Two battery packs lie side by side on a tray in the nose of a drone that lands tail down. This cross frame carries the tray and stops the packs from sliding aft. Sizes are in mm from the centre line and the chord plane.

- The tray is 168 wide and 3 thick, with its lower face 34 toward the belly. It can be slotted.
- The packs are 57 wide each, touch on the centre line, and stand just ahead of the frame.
- Ribs 3 thick stand each side, with inner faces 120 out. Each has a slot 16.3 high and 3.3 wide, centred on the chord plane.
- The belly skin's outer face lies at 66 on the centre line, 57 at 60 out and 36 at 120 out. The skin is 0.5 thick.
- Packs go in and out from the back, so the space above the tray stays open.
- A 4 g landing pushes each 1.2 kg pack aft with 47 N.
- 60 a year.

A flat frame that locates itself suits laser-cut birch plywood, 3 thick like the ribs it joins. Tabs 16 high enter the rib slots and set its place, and its lower edge follows the inside of the belly skin, where it is glued.

Above the tray's lower face everything is cut away over 168.3, so the frame is a cradle and the packs can drop in. The side arms stop 18 above the chord plane.

Two lugs remain in the cut-out, one behind each pack. They are 34 wide, pass up through the tray and stand 8 above it. A pack's 47 N acts about 4 above the tray, so a lug bends with 188 N mm. Its section modulus is 34 x 3² / 6 = 51 mm³, which gives 3.7 MPa. A pack is tilted a few degrees to lift over them.

One window in the floor and one in each arm take out material.

The model, in CadQuery:

```python
"""Battery frame. Cradles the battery tray; its two lugs stand up through the tray behind the packs."""

import math
import cadquery as cq

BELLY = -1
LEFT, RIGHT = -1, 1
LE_ROOT, LE_SWEEP = 611, 0.061  # leading edge: its height on the centre line, and its fall per mm of span
TE_ROOT, TE_SWEEP = 163, 0.166
NOSE_AHEAD, NOSE_WIDTH, NOSE_POWER = 240, 126, 1.85
CREST_BLEND = 20
HINGE_ROOT, HINGE_SWEEP = 247, 8.7
THICK_ROOT, THICK_TAPER = 27, 0.014  # half thickness
BODY_THICK, BODY_WIDTH, BODY_FULL = 49, 140, 0.55
NOSE_FULL, NOSE_FULL_WIDTH, NOSE_FULL_REACH = 0.25, 120, 0.48  # how much deeper the nose is round the packs, how wide and how far aft
CAMBER = 0.2
EDGE, LEAN = 1.3, 0.012  # half thickness of a trailing edge, and draft at a leading edge
SKIN = 0.5
BOND = 0.15
PLAY = 2 * BOND  # of a laser-cut slot or a printed socket
PLY = 3
BAY_RIB_X = 121.5
DECK_Y, TAB = -34, 16  # belly face of the trays
BULKHEAD_Z = 615.5
BULKHEAD_TOP = 18
BATTERY_TRAY = 168
PACK_STOP = (34, 8)
PACK = (57, 75, 138)
SIN, COS = math.sin(math.radians(HINGE_SWEEP)), math.cos(math.radians(HINGE_SWEEP))
BAY_HALF = BAY_RIB_X - PLY / 2


def bump(x, width, power=2):
    return math.exp(-abs(x / width) ** power)


def outboard(x):
    """Distance from the centre line, rounded over the crest."""
    return math.hypot(x, CREST_BLEND)


def leading(x):
    return LE_ROOT - LE_SWEEP * outboard(x) + NOSE_AHEAD * bump(x, NOSE_WIDTH, NOSE_POWER)


def trailing(x):
    return TE_ROOT + TE_SWEEP * outboard(x)


def hinge_z(x):
    return HINGE_ROOT + abs(x) * SIN / COS


def foil(q, front, rear, thick, full=1):
    """Half thickness and height on a NACA four-digit section. q runs from 0 at the nose to 1 at the tail; full under 1 moves the crest aft."""
    s = q * q * (full + (1 - full) * q * q)
    shape = 2.969 * math.copysign(math.sqrt(s), q) - 1.26 * s - 3.516 * s**2 + 2.843 * s**3 - 1.036 * s**4
    return thick * shape + EDGE * q * q, front - (front - rear) * q * (LEAN + (1 - LEAN) * q)


def wing(x, q, side):
    """The wing blends into the body, whose nose is fuller round the packs. Its camber dies out at the hinge line."""
    front, rear, body = leading(x), trailing(x), bump(x, BODY_WIDTH)
    fade = max(0, 1 - (q * q * (front - rear) / (front - hinge_z(outboard(x)))) ** 2) ** 2
    nose = NOSE_FULL * bump(x, NOSE_FULL_WIDTH) * bump(q, NOSE_FULL_REACH, 3)
    thick = (THICK_ROOT - THICK_TAPER * outboard(x) + BODY_THICK * body) * (1 + side * CAMBER * fade + nose)
    return foil(q, front, rear, thick, 1 - BODY_FULL * body)


def inside(form, x, q, side, inset):
    """A point of the section at x that lies inset under the surface."""
    side = side if q else 0
    (h, z), (hq, zq), (hx, zx) = form(x, q, side), form(x, q + 1e-5, side), form(x + 0.01, q, side)
    run = math.hypot(hq - h, zq - z)
    nh, nz = (z - zq) / run, (hq - h) / run
    inset *= math.hypot(1, ((hx - h) * nh + (zx - z) * nz) / 0.01)
    return (h - inset * nh if q else 0), z - inset * nz


def along_chord(form, x, z, side, inset):
    low, high = 0, 1
    for _ in range(30):
        q = (low + high) / 2
        low, high = (q, high) if inside(form, x, q, side, inset)[1] > z else (low, q)
    return q


def depth(x, z, side, inset=0, form=wing):
    """Distance of the skin from the chord plane."""
    return inside(form, x, along_chord(form, x, z, side, inset), side, inset)[0]


FAR = 120

# Lies on the belly skin and is tabbed into the bay ribs
runs = [BAY_HALF * i / 8 for i in range(-8, 9)]
belly = [
    (x, BELLY * min(depth(x, BULKHEAD_Z + dz, BELLY, SKIN + BOND / 2) for dz in (-PLY / 2, PLY / 2)))
    for x in runs
]
frame = (
    cq.Workplane("XY")
    .moveTo(*belly[0])
    .spline(belly[1:], includeCurrent=True)
    .lineTo(BAY_HALF, BULKHEAD_TOP)
    .lineTo(-BAY_HALF, BULKHEAD_TOP)
    .close()
    .extrude(PLY / 2, both=True)
    .union(cq.Workplane("XY").box(2 * (BAY_HALF + PLY), TAB, PLY))
)

# Windows
middle_window = cq.Workplane("XY").center(0, -50).box(60, 14, 2 * PLY).edges("|Z").fillet(5)
frame = frame.cut(middle_window)
for s in (LEFT, RIGHT):
    frame = frame.cut(cq.Workplane("XY").center(s * 102, -8).box(20, 34, 2 * PLY).edges("|Z").fillet(5))

# Room for the battery tray, less the two lugs
deck = cq.Workplane("XY", origin=(0, DECK_Y, 0))
lugs = deck.rarray(PACK[0], 1, 2, 1).box(
    PACK_STOP[0], PLY + PACK_STOP[1], 2 * PLY, centered=(True, False, True)
)
tray = deck.box(BATTERY_TRAY + PLAY, FAR, 2 * PLY, centered=(True, False, True)).cut(lugs)

result = frame.cut(tray)
```
